Low in the shell of a hospital delivery robot, infrared sensors look out through three equal openings, and each needs a window that passes infrared, looks dark red and survives wet mops and disinfectant. The opening is 96 × 25 mm with 3 mm corners, centred 96 mm above the floor in a 3 mm ABS wall whose outside there has a radius of 232 mm and leans inward by 3 degrees towards the top; the sensors look out up to 37 mm either side of its middle, some level and some slanting down, and everything within 222 mm of the robot's axis is taken. The outside should feel flush to a cloth, and we need 3,000 a year.

The window must follow a curved, leaning wall, so a flat cut pane won't sit flush. I mould it in tinted PC, which passes infrared.

The pane fills the opening and stops 0.1 mm below the wall's outer face. A flange behind the wall reaches 2.5 mm past the opening all round and leaves a 0.1 mm glue line. The bond is therefore hidden.

The back is hollowed to leave a 2 mm front, and the flange is 1.9 mm thick. This even section avoids sink marks and puts the same thickness in front of every eye. The pane's sides have 0.7 degrees of draft, narrowing outward, so it leaves the mould and enters the opening from behind. The back of the flange stays at least 4 mm clear of the sensors' room.

The model, in FreeCAD:

```python
"""Red window."""

import math
import FreeCAD as App
import Part
from FreeCAD import Vector

WALL = 3  # formed and moulded ABS
BOND = 0.1  # glue line
PANE_DRAFT = 0.7
PLINTH = [(246.5, 22), (244, 79, 7), (233, 79, 2), (231, 119, 6)]
RED_WINDOW = (96, 25, 3)
RED_Z = 96


def rounded(size, at, grow, y):
    """A rounded rectangle (width, height, radius) about (0, at), upright at y."""
    radius = size[2] + grow
    dx, dz = size[0] / 2 - size[2], size[1] / 2 - size[2]
    corners = []
    for sx, sz, start in ((1, 1, 0), (-1, 1, 90), (-1, -1, 180), (1, -1, 270)):
        angles = [math.radians(start + turn) for turn in (0, 45, 90)]
        corners.append([
            Vector(sx * dx + radius * math.cos(a), y, at + sz * dz + radius * math.sin(a))
            for a in angles
        ])
    edges = []
    for corner, following in zip(corners, corners[1:] + corners[:1]):
        edges.append(Part.Arc(*corner).toShape())
        edges.append(Part.LineSegment(corner[2], following[0]).toShape())
    return Part.Wire(edges)


def flank(profile, inset):
    """The cone that lies inset behind the last straight of a profile."""
    (r0, z0, *_), (r1, z1, *_) = profile[-2:]
    slope, past = (r1 - r0) / (z1 - z0), 60
    inset *= math.hypot(1, slope)
    return Part.makeCone(
        r0 - slope * past - inset,
        r1 + slope * past - inset,
        z1 - z0 + 2 * past,
        Vector(0, 0, z0 - past),
    )


def patch(outline, grow, profile, inset, behind=None, draft=0):
    """What a front view's outline cuts from a flank, or from the layer between two."""
    y, amount = 24 - profile[-1][0], 50
    back = outline(grow, y)
    front = outline(grow - amount * math.tan(math.radians(draft)), y - amount)
    part = Part.makeLoft([back, front], True, True)
    part = part.common(flank(profile, inset))
    if behind is not None:
        part = part.cut(flank(profile, behind))
    return part


def window_hollow(pane, profile):
    return patch(pane, -2, profile, 2.1, draft=PANE_DRAFT)


def red_pane(grow, y):
    return rounded(RED_WINDOW, RED_Z, grow, y)


pane = red_pane
profile = PLINTH

window = patch(pane, 0, profile, 0.1, WALL + 1, PANE_DRAFT)
flange = patch(pane, 2.5, profile, WALL + BOND, WALL + 2)
window = window.fuse(flange).removeSplitter()
window = window.cut(window_hollow(pane, profile)).removeSplitter()

result = window
Part.show(result)
```
